- Closes the end of a tubular arch and holds the ball joint on which it stands. The arch carries the front of a catamaran's platform.
- Datum: end face of the tube, axis pointing out of it.
- Tube: 6061, 50 mm outside, 5 mm wall.
- Ball joint: M16 male rod end, ball centre 60 mm from the datum. Its thread runs from 26 to 66 mm behind the ball's centre.
- An 8 mm thick jam nut, 24 mm across flats, locks it on the ball's side.
- 1,550 N upward at the ball in waves, with the axis between 28° and 68° from level.
- Salt water; the arch must not fill.
- 40 a year.

The joint to the tube has to be tight and permanent, so the plug is 6061 like the tube and is welded round its rim. It is a plain turned piece.

A 39.7 mm spigot, 20 mm long with a lead-in, enters the 40 mm bore and centres the plug for welding. The head matches the tube's 50 mm for 8 mm, which gives the weld full metal. It then cones down to 32 mm, still wider than the nut's 28 mm corners.

The M16 thread runs through all 40 mm, and the rod end engages 26 mm of it, or 1.6 diameters. The open thread vents the tube during welding, but afterwards it would let salt water in and fill the arch, for neither a dry thread nor the jam nut is watertight. So the rod end goes in with marine thread sealant all round the 26 mm that engage, renewed whenever it is turned. The arch's designer is asked to have the four M8 bolts through its crown set in sealant where they pass the tube's walls, since water that enters there can't drain past sealed ends. The side force at the ball, greatest at 28°, bends the tube's end by about 1,369 N x 60 mm = 82 N m. On the tube's 7,245 mm³ that is about 11 MPa, low enough for metal softened by the weld.

The model, in CadQuery:

```python
"""Arch plug. Its thread is open right through, so the rod end goes in with marine thread sealant."""

import cadquery as cq

ARCH_D = 50
FRONT_WALL = 5
PLUG_HEAD = 20
PLUG_SPIGOT = 20

spigot = ARCH_D / 2 - FRONT_WALL - 0.15
plug = (
    cq.Workplane("XZ")
    .polyline([
        (8, -PLUG_SPIGOT),
        (spigot - 1, -PLUG_SPIGOT),
        (spigot, 1 - PLUG_SPIGOT),
        (spigot, 0),
        (ARCH_D / 2, 0),
        (ARCH_D / 2, 8),
        (16, PLUG_HEAD),
        (8, PLUG_HEAD),
    ])
    .close()
    .revolve(360, (0, 0, 0), (0, 1, 0))
)

result = plug
```
